- Turns the left leg of a walking toy robot from a crank, about 58 swings a minute, greased.
- Datum: hip axis; distances outward from the robot's middle plane, up, and back.
- Hip rod: 5 mm steel, fixed, on the axis.
- Crank: 5 mm nylon pin circling at 2.5 mm radius round a point 24 mm up. The crank's disc ends 11.4 mm out, the pin 14.4 mm out.
- Gearbox boss: 4.8 mm across, 13.5 mm up, ending 14.2 mm out. A screw with a 7 mm washer head on it has to keep the lever from sliding off.
- Leg: inner face 17.5 mm out, with an 8.2 mm bore on the axis (right through, 4.8 mm long) and a 7.2 mm bore 12 mm behind it (3.2 mm deep, with a screw hole in its floor).
- Load: 30 N backwards on the foot, 101.5 mm below the hip, with the crank at dead centre.
- 100,000 a year.

The foot load makes 30 × 101.5 = 3.0 N m, or 127 N at the crank pin. Acetal slides well on a steel rod and a nylon pin, and injection moulding gives plate, hubs and spigots in one shot.

Two spigots, 8 and 7 mm across, pass the torque to the leg. At 12 mm apart they carry 254 N each; the shorter one presses on 7 × 2.6 mm between the lead-ins, with 14 MPa. A screw enters the rear spigot and holds the leg on.

The 2.4 mm plate runs from 11.6 to 14 mm out, clear of the crank's disc. Its upright slot is 5.2 mm wide and gives the pin 5.8 mm of travel, because the pin rises and falls by 5 mm.

A second slot lies across, round the gearbox boss. At ±6° the lever moves ±1.4 mm there, and the slot allows 3 mm of travel plus clearance. It is 5.6 mm high, so the 7 mm washer head overlaps it and keeps the lever on, with 0.2 mm of end play.

The part in FreeCAD (millimetres):

```python
"""Left hip lever. Turns the leg by two spigots; the crank's pin runs in its slot. z is the hip's axis, from the robot's middle; x points back."""

import math
import FreeCAD as App
import Part
from FreeCAD import Vector

DRAFT = 1.0
PIN_DRAFT = 0.6
PLAY = 0.2
LEAD_IN = 0.3
PILOT_D = 1.8
BOSS_D = 4.8
CRANK_RISE, THROW = 24, 2.5
HIP_X = 25.5
HIP_FACE_X = 17.5
ROD_D = 5
CRANK_PIN_D = 5
LEVER_FACE, LEVER_R, LEVER_SHOULDER, LEVER_WEB, LEVER_SCREW_BACK = (11.6, 14), 7.5, 0.7, 2.4, 12
LEVER_SPIGOTS = ((8, 4.6), (7, 3.2))  # (across, long) on the hip's axis and round the screw
RETAINER_RISE = 13.5
RETAINER_TRAVEL = 3


def sin(angle):
    return math.sin(math.radians(angle))


def cos(angle):
    return math.cos(math.radians(angle))


def tan(angle):
    return math.tan(math.radians(angle))


def rectangle(a0, a1, z0, z1):
    return [(a0, z0), (a1, z0), (a1, z1), (a0, z1)]


def bar(a0, a1, z0, z1, depth, base=0.0):
    """A drafted box from the seam out to a depth."""
    flare = (depth - base) * tan(DRAFT)
    sections = []
    for grow, level in ((flare, base), (0, depth)):
        corners = [Vector(x, y, level) for x, y in rectangle(a0 - grow, a1 + grow, z0 - grow, z1 + grow)]
        sections.append(Part.makePolygon(corners + corners[:1]))
    return Part.makeLoft(sections, True, True)


def bore(across, up, diameter, start, end):
    """A pin's hole from one depth to another, with a lead-in at the first; it has its diameter at the second."""
    r, way = diameter / 2, math.copysign(1, end - start)
    axis = Vector(0, 0, way)
    hole = Part.makeCylinder(r, abs(end - start) + 1, Vector(across, up, start - way), axis)
    mouth = Part.makeCone(r + LEAD_IN, r, LEAD_IN, Vector(across, up, start), axis)
    return hole.fuse(mouth)


def polar(radius, angle):
    return (radius * cos(angle), radius * sin(angle))


def hub(diameter, root, end):
    """A drafted hub along z that has its diameter at the root."""
    r = diameter / 2
    return Part.makeCone(r, r - abs(end - root) * tan(PIN_DRAFT), end - root, Vector(0, 0, root))


def plate(discs, bottom, top):
    """A plate with its outline stretched round discs, which go counterclockwise."""
    turns = []
    for (p, r), (q, s) in zip(discs, discs[1:] + discs[:1]):
        heading = math.degrees(math.atan2(q[1] - p[1], q[0] - p[0]))
        flare = math.degrees(math.acos((r - s) / math.dist(p, q)))
        turns.append(heading - flare)
    arcs = []
    for i, (centre, radius) in enumerate(discs):
        sweep = (turns[i] - turns[i - 1]) % 360
        arcs.append([Vector(*centre, bottom) + Vector(*polar(radius, turns[i - 1] + sweep * t), 0) for t in (0, 0.5, 1)])
    edges = []
    for arc, after in zip(arcs, arcs[1:] + arcs[:1]):
        edges.append(Part.Arc(*arc).toShape())
        edges.append(Part.LineSegment(arc[-1], after[0]).toShape())
    return Part.Face(Part.Wire(edges)).extrude(Vector(0, 0, top - bottom))


(back, front), places = LEVER_FACE, ((0, 0), (LEVER_SCREW_BACK, 0))
hubs = [diameter / 2 + LEVER_SHOULDER for diameter, _ in LEVER_SPIGOTS]
discs = [((0, CRANK_RISE + THROW - 1), LEVER_R), *((place, r + 0.3) for place, r in zip(places, hubs))]

lever = plate(discs, back, front)
for rise, travel, diameter, turn in ((CRANK_RISE, 2 * THROW + 0.8, CRANK_PIN_D + PLAY, 90), (RETAINER_RISE, RETAINER_TRAVEL, BOSS_D + 4 * PLAY, 0)):
    x, y = polar(travel / 2, turn)
    ends = [((-x, rise - y), diameter / 2), ((x, rise + y), diameter / 2)]
    lever = lever.cut(plate(ends, back - 1, front + 1))

face = min(lever.Faces, key=lambda f: f.CenterOfMass.z)
slots = [wire for wire in face.Wires if not wire.isSame(face.OuterWire)]
lever = lever.makeChamfer(LEAD_IN, [edge for slot in slots for edge in slot.Edges])

parts = []
for place, r, (diameter, length) in zip(places, hubs, LEVER_SPIGOTS):
    parts.append(hub(2 * r, front, HIP_FACE_X).translated(Vector(*place, 0)))
    shoulder = HIP_FACE_X + length - LEAD_IN
    parts.append(Part.makeCylinder(diameter / 2, shoulder - front, Vector(*place, front)))
    parts.append(Part.makeCone(diameter / 2, diameter / 2 - LEAD_IN, LEAD_IN, Vector(*place, shoulder)))
parts.append(bar(0, LEVER_SCREW_BACK, -LEVER_WEB / 2, LEVER_WEB / 2, HIP_FACE_X - PLAY, front))
lever = lever.multiFuse(parts).removeSplitter()

lever = lever.cut(bore(0, 0, ROD_D + 0.15, back, HIP_X))
lever = lever.cut(bore(LEVER_SCREW_BACK, 0, PILOT_D, HIP_FACE_X + LEVER_SPIGOTS[1][1], back - 1))

result = lever.removeSplitter()
Part.show(result)
```
